A hot vacuum vessel stands on four round legs, each set on a stiffening rib of thin sheet. Between leg and rib something must spread the load, or the rib's crown would dent.
- Rib: a channel of 1.5 mm stainless steel, 36 wide outside, with outer bends of radius 3. Only its two flanks are stiff.
- Leg: 14 in diameter, stainless steel, square to the crown and over its middle.
- Vessel, insulation and pans weigh about 75 kg. Two legs stand upright in front; bearing it alone, each would take 75 × 9.81 / 2 = 368 N. The rear two lie level and carry about a third of the weight, 75 × 9.81 / 6 = 123 N each, across their ends, 63 from here.
- Rigid insulation board covers the rib. Its groove is 40 wide and leaves 4 above the crown; the leg leaves through a hole of 24.
- The vessel's wall reaches 570 °C. No coating.
- 1,200 a year.

A leg of 14 standing on a 36 mm channel has its edge 10.25 from the middle of each flank. Half of 368 N at that lever makes 184 × 10.25 = 1,890 N·mm. The bare 1.5 mm crown, taken 30 long, would see 1,890 / (30 × 1.5² / 6) = 168 MPa, too much for hot stainless steel. A plate 3 thick brings it to 1,890 / (30 × 3² / 6) = 42 MPa.

It is 30 square because the crown is flat for 36 - 2 × 3 = 30. So it reaches as near the flanks as it can without riding up on the bends, and leaves 8 round the leg for a weld.

Three millimetres also fit under the insulation, which leaves 4; a plate of 5 would lift the board.

I cut it flat from 304, which welds to rib and leg and needs no coating in the heat. The level rear legs also tip their pads by 123 × 63 = 7,700 N·mm; that is to be tested hot.

The model, in FreeCAD:

```python
"""Leg pad."""

import FreeCAD as App
import Part
from FreeCAD import Vector

LEG_PAD = 30
LEG_PAD_T = 3

pad = Part.makeBox(LEG_PAD, LEG_PAD, LEG_PAD_T, Vector(-LEG_PAD / 2, -LEG_PAD / 2, 0))
corners = [
    e for e in pad.Edges
    if abs(e.CenterOfMass.z - LEG_PAD_T / 2) < 1e-6
]

result = pad.makeFillet(3, corners)
Part.show(result)
```
